- Lower shell of a toy's infrared key fob, carried in pockets and dropped.
- Datum: dial centre, z 0 at the underside, +x toward the lanyard.
- Top shell: meets at z 4.6 on a shared outline, x -16 to 31 mm, 36 mm wide. It takes 1.4 x 6 mm screws, heads 2.5 mm, at (17.4, 0) and (-10.1, ±10.8). Its lanyard slot is 3.2 x 4.2 mm at x 26.3.
- Board: 27.6 mm across, 0.8 mm thick, underside at z 3.55, with 1.4 mm holes on radius 12 mm at ±45°, and 4.6 mm notches in its edge round the two screws at x -10.1. The pins there also locate the top, up to z 5.55.
- Coin cell: 20 x 1.6 mm under the board, in a strap open along x. It must not slide out.
- Lamp: 3 mm with a 3.8 mm flange, on the seam, pointing to -x from x -15.2.
- Undone screws must stay in this shell, kept by 2.1 x 0.4 mm washers on their threads.
- 300,000 a year.

The shell is moulded in ABS, which is stiff and takes knocks. Its floor is at 1.2 mm, which leaves room for the cell and its strap under the board.

Four 3.2 mm posts carry the board at z 3.55. Two of them go on as 1.2 mm pins, 2 mm high, which locate board and top together. Two stops stand just beyond the cell's edge at both open ends of the strap, so the cell cannot slide out.

Each screw passes a 1.5 mm hole in a boss, with its head sunk to a seat at z 1.0. Behind the 0.7 mm thick seat the hole widens to about 2.3 mm, where the washer has room to travel. The washer cannot pass the 1.5 mm hole, so an undone screw hangs in its boss.

Half a collar at the front centres the lamp, and a shoulder at x -16.25 keeps its flange from coming out. The other half belongs to the top shell. If the flange's recess were open to the inside, a drop on the lamp would push on its soldered leads. So the recess ends at x -15.1, 0.1 mm behind the flange, and a wall at least 0.4 mm thick backs the flange's lower half. The leads, 3.04 mm across, pass this wall in a slot 3.4 mm wide and down to z 4.2.

CAD program (FreeCAD, mm):

```python
"""Fob base."""

import FreeCAD as App
import Part
from FreeCAD import Vector
from math import cos, radians, sin, tan

DRAFT = 1.0
BORE_DRAFT = 0.7
KEEPER_D = 2.1
SEAT_T = 0.7
CLEAR_D = 1.5
WELL_D = 2.65
BOARD_T = 0.8
FOB_OUTLINE = [(30.8, 0), (29.2, 3.2), (24.6, 7.4), (18.8, 11.2), (12, 14.6), (5, 17), (-2, 17.9), (-9.5, 15.9), (-13.4, 13.3), (-15.3, 10.9), (-14.6, 9.1), (-12.6, 6.9), (-11, 0)]
FOB_ROOM = [(29, 0), (27.7, 2.7), (23.4, 6.4), (17.8, 10), (11, 13.4), (4.5, 15.6), (-2, 16.3), (-7.8, 13.6), (-12.1, 8.3), (-14.7, 0)]
FOB_SEAM = 4.6
FOB_FLOOR = 1.2
FOB_BASE_LEVELS = [(FOB_SEAM, 1, 1), (2.8, 0.98, 0.985), (1.2, 0.93, 0.95), (0, 0.84, 0.87)]
DRUM_R = 16.0
LANYARD_X, LANYARD_L, LANYARD_W = 26.3, 3.2, 4.2
EMITTER_X, EMITTER_COLLAR_D, EMITTER_COLLAR_X = -15.2, 5.7, -17.6
LED_D = 3.0
LED_FLANGE_D = 3.8
LED_FLANGE_H = 1.0
LED_LEAD = 0.5
LED_PITCH = 2.54
FOB_SCREWS, FOB_SEAT_Z, FOB_BOSS_D = [(17.4, 0), (-10.1, 10.8), (-10.1, -10.8)], 1.0, 4.2
FOB_POSTS_AT = 12.0
FOB_POST_D = 3.2
FOB_PIN_D = 1.2
FOB_PIN_H = 2.0
FOB_BOARD_Z = FOB_SEAM - LED_LEAD / 2 - BOARD_T
COIN_D = 20.0
CLIP_W = 5.0
Z_AXIS = Vector(0, 0, 1)


def polar(r, angle):
    return r * cos(radians(angle)), r * sin(radians(angle))


def slope(angle):
    return tan(radians(angle))


def taper_pin(d, z0, z1, at=((0, 0),), draft=BORE_DRAFT):
    """Bosses or cored holes: d across at z0, narrowing toward z1."""
    far = d / 2 - abs(z1 - z0) * slope(draft)
    (low, r_low), (high, r_high) = sorted([(z0, d / 2), (z1, far)])
    if not draft:
        return [Part.makeCylinder(d / 2, high - low, Vector(x, y, low)) for x, y in at]
    # Drawn from the top down, a cone has its seam on the tail side, where the wall buries it.
    return [Part.makeCone(r_high, r_low, high - low, Vector(x, y, high), Vector(0, 0, -1)) for x, y in at]


def wells(seat_z, mouth_z, at, draft=BORE_DRAFT):
    """Counterbores for screw heads, which widen from the seat."""
    return taper_pin(WELL_D + 2 * abs(mouth_z - seat_z) * slope(draft), mouth_z, seat_z, at, draft)


def tapered_block(x0, x1, width, z0, z1, draft=DRAFT):
    """A rib along x, full size at z0 and narrowing toward z1."""
    less = abs(z1 - z0) * slope(draft)
    (low, a), (high, b) = sorted([(z0, 0), (z1, less)])
    block = Part.makeWedge(x0 + a, low, a - width / 2, b - width / 2, x0 + b,
                           x1 - a, high, width / 2 - a, width / 2 - b, x1 - b)
    return block.rotated(Vector(0, 0, 0), Vector(1, 0, 0), 90)


def rounded_outline(corners, r, z):
    """A closed outline of arcs, given by centre and angles, and the lines between them."""
    arcs = [Part.makeCircle(r, Vector(x, y, z), Z_AXIS, start, end) for x, y, start, end in corners]
    edges = []
    for k, arc in enumerate(arcs):
        edges.append(Part.makeLine(arcs[k - 1].Vertexes[-1].Point, arc.Vertexes[0].Point))
        edges.append(arc)
    return Part.Wire(edges)


def flared(corners, r, z0, z1):
    """A rounded prism, which widens from z0 to z1 by the draft."""
    more = abs(z1 - z0) * slope(DRAFT)
    return Part.makeLoft([rounded_outline(corners, r, z0), rounded_outline(corners, r + more, z1)], True, True)


def fob_section(half, z, tail=1.0, across=1.0, from_front=False):
    """A closed outline from its half, scaled toward the tail and across; the front shrinks as the width does."""
    side = [(x * (across + (tail - across) * max(x, 0) / half[0][0]), y * across, z) for x, y in half]
    curve = Part.BSplineCurve()
    curve.interpolate(Points=[Vector(x, -y, z) for x, y, z in side[:0:-1]] + [Vector(*p) for p in side[:-1]], PeriodicFlag=True)
    if from_front:
        curve.setOrigin(len(half))
    return Part.Wire([curve.toShape()])


def fob_skin(levels):
    return Part.makeLoft([fob_section(FOB_OUTLINE, *level) for level in levels], True, False, False, 8)


def fob_room(z):
    """The hollow of a shell, from the seam to z, round the boss of the lanyard hole."""
    # The outlines start at the front, which the boss takes away.
    room = Part.makeLoft([fob_section(FOB_ROOM, FOB_SEAM, from_front=True), fob_section(FOB_ROOM, z, 0.85, 0.93, from_front=True)], True, True)
    r = 2.6
    x = LANYARD_X - LANYARD_L / 2 - 1.2 + 5
    dx, dy = 10 / 2 - r, (LANYARD_W + 2.4) / 2 - r
    corners = [(x + dx, dy, 0, 90), (x - dx, dy, 90, 180), (x - dx, -dy, 180, 270), (x + dx, -dy, 270, 360)]
    return room.cut(flared(corners, r, FOB_SEAM, FOB_SEAM + 1.2 * (z - FOB_SEAM)))


def fob_drum(r, z):
    """The dial's drum, which shows between the two ears."""
    drum = Part.makeCone(r, DRUM_R, FOB_SEAM - z, Vector(0, 0, z), Z_AXIS, 120)
    drum = drum.rotated(Vector(0, 0, 0), Z_AXIS, 120)
    rim = [e for e in drum.Edges if isinstance(e.Curve, Part.Circle) and abs(e.CenterOfMass.z - z) < 0.01]
    return drum.makeFillet(0.7, rim)


def along_emitter(d, x0, x1):
    cylinder = Part.makeCylinder(d / 2, x0 - x1, Vector(x0, 0, FOB_SEAM), Vector(-1, 0, 0))
    return cylinder.rotated(Vector(x0, 0, FOB_SEAM), Vector(1, 0, 0), 90)


def emitter_seat(side):
    """Half of the collar, and the room for the lamp, its flange and its leads."""
    collar = along_emitter(EMITTER_COLLAR_D, EMITTER_X, EMITTER_COLLAR_X)
    collar = collar.makeFillet(0.5, [min(collar.Edges, key=lambda e: e.CenterOfMass.x)])
    collar = collar.common(Part.makeBox(10, 10, 5, Vector(EMITTER_COLLAR_X - 1, -5, FOB_SEAM if side > 0 else FOB_SEAM - 5)))
    # The wall behind the flange takes a knock on the lamp; the leads pass it in a slot.
    leads = tapered_block(EMITTER_X, EMITTER_X + 2, LED_PITCH + LED_LEAD + 0.36, FOB_SEAM, FOB_SEAM + side * 0.4)
    return collar, [along_emitter(LED_D + 0.2, EMITTER_X, EMITTER_COLLAR_X - 1), along_emitter(LED_FLANGE_D + 0.2, EMITTER_X + 0.1, EMITTER_X - LED_FLANGE_H - 0.05), leads]


def lanyard_hole(side):
    dy = (LANYARD_W - LANYARD_L) / 2
    return flared([(LANYARD_X, dy, 0, 180), (LANYARD_X, -dy, 180, 360)], LANYARD_L / 2, FOB_SEAM, FOB_SEAM + side * 6)


FOB_POSTS = [polar(FOB_POSTS_AT, angle) for angle in (45, -45, 112, -112)]
FOB_PINS = FOB_POSTS[:2]

collar, lamp = emitter_seat(-1)
part = fob_skin(FOB_BASE_LEVELS).fuse([fob_drum(DRUM_R - 0.9, 0), collar])
part = part.cut([fob_room(FOB_FLOOR), lanyard_hole(-1), *lamp])
posts = taper_pin(FOB_POST_D, FOB_FLOOR, FOB_BOARD_Z, FOB_POSTS, draft=0)
pins = taper_pin(FOB_PIN_D, FOB_BOARD_Z, FOB_BOARD_Z + FOB_PIN_H, FOB_PINS, draft=2)
# Two stops keep the coin cell in its retainer.
stop = tapered_block(COIN_D / 2 + 0.15, COIN_D / 2 + 1.25, CLIP_W, FOB_FLOOR, FOB_BOARD_Z)
stops = [stop, stop.rotated(Vector(0, 0, 0), Z_AXIS, 180)]
# Three screws round the cell shut the fob. Undone, each one hangs by its retaining washer in the bore behind its seat.
bosses = taper_pin(FOB_BOSS_D, FOB_FLOOR, FOB_SEAM, FOB_SCREWS, draft=DRAFT)
part = part.fuse(posts + pins + stops + bosses)
part = part.cut(
    wells(FOB_SEAT_Z, -1, FOB_SCREWS)
    + taper_pin(CLEAR_D, 0, FOB_SEAM, FOB_SCREWS, draft=0)
    + taper_pin(KEEPER_D + 0.2, FOB_SEAM + 1, FOB_SEAT_Z + SEAT_T, FOB_SCREWS)
)

result = part.removeSplitter()
Part.show(result)
```
